An outdoor oil tank needs a flat landing along each short end for its bolted cover; 800 are wanted a year. Measured from the tank's centre, the 4 mm upright below has its outer face at 356, the 48 wide landings of the long sides end at 347 with their outer edges 180 to either side, and five M10 bolts stand at 378, at 0, ±81.5 and ±163 across. A rubber seal, 15 wide when squeezed, lies from 351.5 to 366.5, and a 20 wide spacer bar is welded on along the bolt line. Two lashing lugs of 6 mm plate are welded on underneath, at ±131 across and from 355 to 395. Each bolt is drawn to about 20 kN, with an 18.1 mm lock washer underneath. The cover above ends at 400 and ±185, and nothing may stick out past it.

The landing has to carry the seal, take the bolts and be welded to the upright, the side landings, the spacer bar and the lashing lugs. A flat strip of 5 mm S235 does all of that. It is cut by laser, which makes outline and holes in one go without a press tool.

It starts at 347, where the side landings butt against it, and so supports the seal's full width with 4.5 mm to spare. It ends at 395, 5 mm inside the cover's edge, which makes it 48 wide and 360 long. The five 11 mm holes therefore lie 7 mm outside its middle line, 17 mm from the outer edge. Under a lock washer the 20 kN spreads over 162 mm², or 123 MPa, about half the steel's yield.

The two outer corners are rounded to 8 mm. The inner ones stay square, so that they meet the side landings without a gap to fill. It is painted with the welded tank.

The model, in FreeCAD:

```python
"""Rim end bar. Its origin is the middle of its underside, 371 from the tank's centre; y points outward."""

import FreeCAD as App
import Part
from FreeCAD import Vector

CLEAR = {4: 4.5, 6: 6.6, 10: 11, 12: 13.5}  # ISO 273 clearance holes
COVER_R = 8
BOLT_X, BOLT_Y, BOLTS_ACROSS, BOLTS_ALONG = 163, 378, 5, 10
RIM_W, RIM_L, RIM_BAR, RIM_T = 360, 790, 48, 5  # the frame of flat bars under the cover
BOLTS = [(-BOLT_X + i * 2 * BOLT_X / (BOLTS_ACROSS - 1), -BOLT_Y + j * 2 * BOLT_Y / (BOLTS_ALONG - 1))
         for j in range(BOLTS_ALONG) for i in range(BOLTS_ACROSS) if i in (0, BOLTS_ACROSS - 1) or j in (0, BOLTS_ALONG - 1)]

bar = Part.makeBox(RIM_W, RIM_BAR, RIM_T, Vector(-RIM_W / 2, -RIM_BAR / 2, 0))
corners = [e for e in bar.Edges if e.BoundBox.ZLength > RIM_T / 2 and e.CenterOfMass.y > 0]
bar = bar.makeFillet(COVER_R, corners)
holes = [Part.makeCylinder(CLEAR[10] / 2, RIM_T + 2, Vector(x, y - (RIM_L - RIM_BAR) / 2, -1))
         for x, y in BOLTS if y == BOLT_Y]
bar = bar.cut(holes)

result = bar
Part.show(result)
```
